Each end of a servomotor's rotor core needs a plate, 12,000 a year in all. Sizes are diameters about the shaft axis unless noted.

The shaft seat is 45.05 mm. The core is 108 mm and carries magnets out to 117 mm; glass tape is wound over magnets and plates together, so it needs an even surface. A nut clamps core and plates with 20 kN against a shaft collar 50 mm across. The core has eight hollows, evenly spaced, centred on a 74 mm circle and 10 mm deep radially. Balancing putty must get into them after assembly. The plate must not lead flux from one magnet pole to the next. It may take 4 mm of length, turns at 3,000 rpm and gets as warm as the rotor.

A steel plate across the magnet ends would short their flux, so the plate is aluminium 5052-H32, which is not magnetic.

It is 117 mm across, flush with the magnets, and gives the tape a firm edge at each end. The 45.2 mm bore slides over the shaft seat with 0.15 mm of play.

The tightest spot is the collar. Between 45.2 and 50 mm there are 359 mm², so 20 kN presses with 56 MPa, well within this alloy. At 3 mm the plate is stiff enough to spread the clamping and stays inside the length allowed.

Eight 5 mm holes on the 74 mm circle open into the core's hollows. Putty pressed through them is held in against centrifugal force.

One stroke of a compound die cuts holes, bore and rim together, which keeps the rim true to the bore.

The model, in FreeCAD:

```python
"""Rotor end plate."""

import math
import FreeCAD as App
import Part
from FreeCAD import Vector

CORE_D = 108
CORE_BORE = 45
WINDOW_R = (32, 42)
MAGNET_T = 4.5
PLATE_T, PLATE_D, PLATE_BORE, BALANCE_PCD, BALANCE_D, BALANCE_HOLES = 3, CORE_D + 2 * MAGNET_T, CORE_BORE + 0.2, sum(WINDOW_R), 5, 8

plate = Part.makeCylinder(PLATE_D / 2, PLATE_T)
holes = [Part.makeCylinder(PLATE_BORE / 2, PLATE_T)]
for i in range(BALANCE_HOLES):  # balancing putty goes through these into the core's windows
    a = 2 * math.pi * i / BALANCE_HOLES
    pos = Vector(BALANCE_PCD / 2 * math.cos(a), BALANCE_PCD / 2 * math.sin(a), 0)
    holes.append(Part.makeCylinder(BALANCE_D / 2, PLATE_T, pos))

result = plate.cut(holes)
Part.show(result)
```
